Under the right half of a robot vacuum cleaner's bumper, a strip must lift the nose on to door sills of 20 mm, with up to 23 N on it, and 100,000 are needed a year. Heights are from the floor, radii from the body's centre and angles from its right side, with the bumper pushed home; at rest the bumper stands 3.5 mm further forward. The bumper offers a lower edge at z 22.3, a wall between radii 156.5 and 159 mm, and four bosses with 1.75 mm holes at radius 156 mm and 10, 37, 57 and 82°, and it ends 7.3 mm ahead of the rear shell, whose edge starts at x 159, y -5.6 and runs 0.36 mm forward for each mm inward. The chassis has a ledge at z 18 out to radius 151 mm, above it a front wall of radius 152.4 mm that steps out to 153.4 mm at 24°, sensor sleeves of 29 x 11.5 mm at 24° (radius 147) and 90° (radius 145.5), a brush collar of radius 16.6 mm at x 103.5, y 86, and a 9 mm boss at x 94.5, y 109.

The strip scrapes over sills, so it is moulded in tough PC-ABS. Its underside is a ramp from z 13.3 at radius 149 mm to z 20.2 at radius 159 mm, a slope of 35°, and ends 0.2 mm above the 20 mm sill.

The inner edge tops out at z 17.7, which leaves 0.3 mm to slide under the chassis ledge. Cut-outs clear the two sensor sleeves, the brush collar and the boss through the bumper's whole travel.

Four 2.2 mm screws go up into the bumper. Their heads sit in counterbores up to z 21, with 1.3 mm of plastic above them, and stay just inside the ramp, by a little under 0.1 mm. With 2 mm of plastic above them they would stand about 0.5 mm out of the ramp on the outer side, down to z 18.5, and a sill between 18.5 and 20 mm high would catch on them. The 6.5 mm screws reach 5.2 mm into the bosses, whose holes are 5.5 mm deep. Long seats carry a side push past the counterbores.

The cut-out at 24° leaves the strip narrow just where the screws are furthest apart, about 73 mm. There a lip 1.25 mm thick stands 4 mm up inside the bumper's wall, with about 0.15 mm of play, and stiffens it. Its inner foot starts at z 20, about 0.2 mm down in the strip's sloping top; from z 20.3 it would hang 0.1 mm over that slope, an undercut. So all of this opens up and down, and a two-plate mould is enough.

CAD program (FreeCAD, mm):

```python
"""Right bumper strip."""

import math

import FreeCAD as App
import Part
from FreeCAD import Vector

SKIN = 2.5
DRAFT = 1  # degrees
DEEP = 0.6  # draft of deep walls and bosses
GAP = 0.25  # round covers, and between mouldings that move
SMALL_CLEAR = 2.4
BODY_R = 159
BELLY = 9  # ground clearance
NOSE_STEP_Z = 13.3
RING_Z = 18
FENCE_R = 152.4
BREAK_Y, BREAK_SLOPE = -5.6, 0.36  # where the rear shell ends
BUMP = 3.5  # travel; at rest its centre lies so far forward
STRIP_R, RAMP_Z, STRIP_TOP = 149, (NOSE_STEP_Z, 20.2), 22.3  # the strips are a ramp that lifts the nose on to a threshold of 20
STRIP_SCREW_R = 156
STRIP_SCREW_ANGLES = (10, 37, 57, 82)
STRIP_SEAT_Z = STRIP_TOP - 1.3  # under the screws' heads, which so stay inside the ramp
STRIP_LIP_Z = 20  # foot of the stiffening lip, sunk in the strip's sloping top
STRIP_LUG_Z = (14.7, 16.2)  # a round lug beside the nose
CLIFFS = [(90, 145.5), (24, 147), (156, 147)]  # angle, radius
BRUSH_AT = (103.5, 86)

Z_DIR = Vector(0, 0, 1)


def outline(*points):
    """A polygon face through points."""
    return Part.Face(Part.makePolygon([*points, points[0]]))


def rect(x0, x1, y0, y1, r, z):
    """The wire of a rectangle with rounded corners at height z."""
    def line(xa, ya, xb, yb):
        return Part.makeLine(Vector(xa, ya, z), Vector(xb, yb, z))

    def corner(x, y, start):
        return Part.makeCircle(r, Vector(x, y, z), Z_DIR, start, start + 90)

    return Part.Wire([
        line(x0 + r, y0, x1 - r, y0),
        corner(x1 - r, y0 + r, 270),
        line(x1, y0 + r, x1, y1 - r),
        corner(x1 - r, y1 - r, 0),
        line(x1 - r, y1, x0 + r, y1),
        corner(x0 + r, y1 - r, 90),
        line(x0, y1 - r, x0, y0 + r),
        corner(x0 + r, y0 + r, 180),
    ])


def polar(r, angle, z=0):
    return Vector(r * math.cos(math.radians(angle)), r * math.sin(math.radians(angle)), z)


def facing(shape, angle):
    """Turns what is drawn at the nose round to that angle from +x."""
    return shape.rotated(Vector(0, 0, 0), Z_DIR, angle - 90)


def spun(profile, start=0, end=360):
    """A profile in radius and height, revolved about z."""
    face = outline(*[Vector(r, 0, z) for r, z in profile])
    solid = face.revolve(Vector(0, 0, 0), Z_DIR, end - start)
    return solid.rotated(Vector(0, 0, 0), Z_DIR, start)


def rear_zone(shift, z):
    """All that lies behind the line where the rear shell ends."""
    edge = [(x, BREAK_Y + shift + BREAK_SLOPE * (BODY_R - x)) for x in (200, 130)]
    corners = [*edge, *[(-x, y) for x, y in edge[::-1]], (-200, -200), (200, -200)]
    return outline(*[Vector(x, y, z) for x, y in corners])


BUMPER_END = 7.3  # gap between the rear shell and the bumper pushed home


def make_right_strip():
    angle, r = CLIFFS[1]
    ramp, tongue = [(STRIP_R, RAMP_Z[0]), (BODY_R, RAMP_Z[1]), (BODY_R, STRIP_TOP)], RING_Z - 0.3
    strip = spun([*ramp, (BODY_R - 2.3, STRIP_TOP), (FENCE_R + 0.4, tongue), (STRIP_R + 1.5, tongue), (STRIP_R, tongue - 1.5)], 0, 89.96)

    seat_foot = tongue - 0.5
    spread = (STRIP_TOP - seat_foot) * math.tan(math.radians(DEEP))
    ramp_body = spun([*ramp, (STRIP_R, STRIP_TOP)], 0, 90)
    for at in STRIP_SCREW_ANGLES:  # long seats carry a side push past the counterbores
        y0, y1 = STRIP_SCREW_R - 3.1, BODY_R + 2
        seat = Part.makeLoft([
            rect(-6 - spread, 6 + spread, y0 - spread, y1 + spread, 2.5 + spread, seat_foot),
            rect(-6, 6, y0, y1, 2.5, STRIP_TOP),
        ], True, True)
        strip = strip.fuse(facing(seat, at).common(ramp_body)).removeSplitter()

    r0, r1 = BODY_R - SKIN - 1.5, BODY_R - SKIN - GAP  # a lip inside the bumper's wall stiffens the strip where it passes the cliff sensor
    lip = spun([(r0 - 0.1, STRIP_LIP_Z), (r1 + 0.1, STRIP_LIP_Z), (r1, STRIP_TOP + 4), (r0, STRIP_TOP + 4)], STRIP_SCREW_ANGLES[0] + 1.3, STRIP_SCREW_ANGLES[1] - 1.3)
    strip = strip.fuse(lip).removeSplitter()

    lug_height = STRIP_LUG_Z[1] - STRIP_LUG_Z[0]
    lug = Part.makeCylinder(11 / 2, lug_height, polar(STRIP_R + 3, STRIP_SCREW_ANGLES[-1], STRIP_LUG_Z[0]))
    lug = lug.common(Part.makeCylinder(STRIP_R + 0.5, lug_height, Vector(0, 0, STRIP_LUG_Z[0])))
    strip = strip.fuse(lug).removeSplitter()

    height = STRIP_TOP + 1 - BELLY
    up = Vector(0, 0, height)
    clear = [
        Part.Face(rect(-17, 17, 140, 156, 2, BELLY)).extrude(up),
        facing(Part.Face(rect(-18.6, 20, 140, r + 8, 2, BELLY)).extrude(up), angle),
        Part.makeCylinder(39 / 2, height, Vector(BRUSH_AT[0], BRUSH_AT[1] + BUMP / 2, BELLY)),
        Part.makeCylinder(14 / 2, height, Vector(94, 111.5, BELLY)),
    ]
    strip = strip.cut(rear_zone(BUMPER_END, BELLY).extrude(up))
    for solid in clear:
        strip = strip.cut(solid.translated(Vector(0, -BUMP, 0)))

    depth = STRIP_SEAT_Z - BELLY
    for at in STRIP_SCREW_ANGLES:
        foot = polar(STRIP_SCREW_R, at, BELLY)
        strip = strip.cut(Part.makeCylinder(SMALL_CLEAR / 2, height, foot))
        strip = strip.cut(Part.makeCone(4.4 / 2 + depth * math.tan(math.radians(DRAFT)), 4.4 / 2, depth, foot))
    return strip.removeSplitter()


result = make_right_strip()
Part.show(result)
```
